Design the piece that closes the top of a food pump's upright barrel and leads the product into the pipework above. Below, it continues a 316L tube of 63.5 mm outside and 58 mm inside, in which the piston's crown stops 4.4 mm short of the tube's end; above, on the same axis, it meets a 45 × 42 mm pipe in an ISO 2852 joint with a 64 mm flange, whose clamp ring has a 54 mm opening and reaches 7.2 mm below the joint's face. It sees sauces and syrups at 5 to 50 °C and up to 7.1 bar, must let air out and wash clean, and should be short, since what stands in it stays behind after a batch; 200 are needed a year.

Air gathers at the top of an upright barrel, so the way from 58 to 42 mm is a 45° cone. A flat step would be a ceiling 8 mm wide that holds air and residue. The cone's two inner corners are rounded to 2 mm for washing.

The head is turned from 316L hollow bar. Its lower edge has the tube's own 58 mm bore and 63.5 mm outside, so the two are butt welded with no step, and the seam can be polished.

Outside, the shoulder falls away from the neck, so that water runs off. The head is 24 mm high, which leaves about 5 mm between shoulder and clamp ring. The top carries the 64 mm clamp flange with its 20° back and the gasket's groove.

The neck keeps the pipe's 1.5 mm wall. At 7.1 bar it sees 0.71 × 42 / 3 = 10 N/mm².

The model, in CadQuery:

```python
"""Barrel head."""

from math import radians, tan
import cadquery as cq

EDGE = 0.3  # chamfer on machined edges
TEE_D, TEE_BORE, TEE_FLANGE = 45, 42, 64
SPOUT_FLANGE = 50.5
BEAD_CIRCLE = {TEE_FLANGE: 56.5, SPOUT_FLANGE: 43.5}
FLANGE_RIM = 2.85
FLANGE_ANGLE = 20
NECK_R = 2
BEAD_R, BEAD_DEPTH = 1.5, 1.6  # the standard's groove
BARREL_D = 63.5
BORE = 58
HEAD_H, HEAD_SHOULDER = 24, 10


def turned(points):
    """The outline of (radius, z) points, revolved about Z."""
    return cq.Workplane("XZ").polyline(points).close().revolve(360, (0, 0, 0), (0, 1, 0))


def rims(part, *places):
    """The round edges at the given (diameter, z) places."""
    return part.edges("%CIRCLE").filter(
        lambda edge: any(abs(edge.radius() - d / 2) < 0.001 and abs(edge.Center().z - z) < 0.001 for d, z in places)
    )


def flange_back(flange, d):
    """The thickness of a clamp flange at diameter d."""
    return FLANGE_RIM + (flange - d) / 2 * tan(radians(FLANGE_ANGLE))


def bead(flange, z, width, height):
    return (
        cq.Workplane("XZ")
        .moveTo(BEAD_CIRCLE[flange] / 2, z)
        .slot2D(height, width, 90)
        .revolve(360, (0, 0, 0), (0, 1, 0))
    )


def clamp_flange(part, flange, d, z, way):
    """A clamp flange on a neck d across, with its gasket groove; its face lies at z and looks up (1) or down (-1)."""
    edge, back = z - way * FLANGE_RIM, z - way * flange_back(flange, d)
    part = part.union(turned([(d / 2, z), (flange / 2, z), (flange / 2, edge), (d / 2, back)]))
    part = rims(part, (d, back)).fillet(NECK_R)
    part = rims(part, (flange, z)).chamfer(EDGE)
    return part.cut(bead(flange, z, 2 * BEAD_R, 2 * BEAD_DEPTH))


head = turned([(BORE / 2, 0), (BARREL_D / 2, 0), (BARREL_D / 2, HEAD_SHOULDER), (TEE_D / 2, HEAD_SHOULDER + 3), (TEE_D / 2, HEAD_H),
               (TEE_BORE / 2, HEAD_H), (TEE_BORE / 2, HEAD_SHOULDER), (BORE / 2, 2)])
head = rims(
    head, (BARREL_D, HEAD_SHOULDER), (TEE_D, HEAD_SHOULDER + 3), (BORE, 2), (TEE_BORE, HEAD_SHOULDER)
).fillet(NECK_R)
head = clamp_flange(head, TEE_FLANGE, TEE_D, HEAD_H, 1)

result = head
```
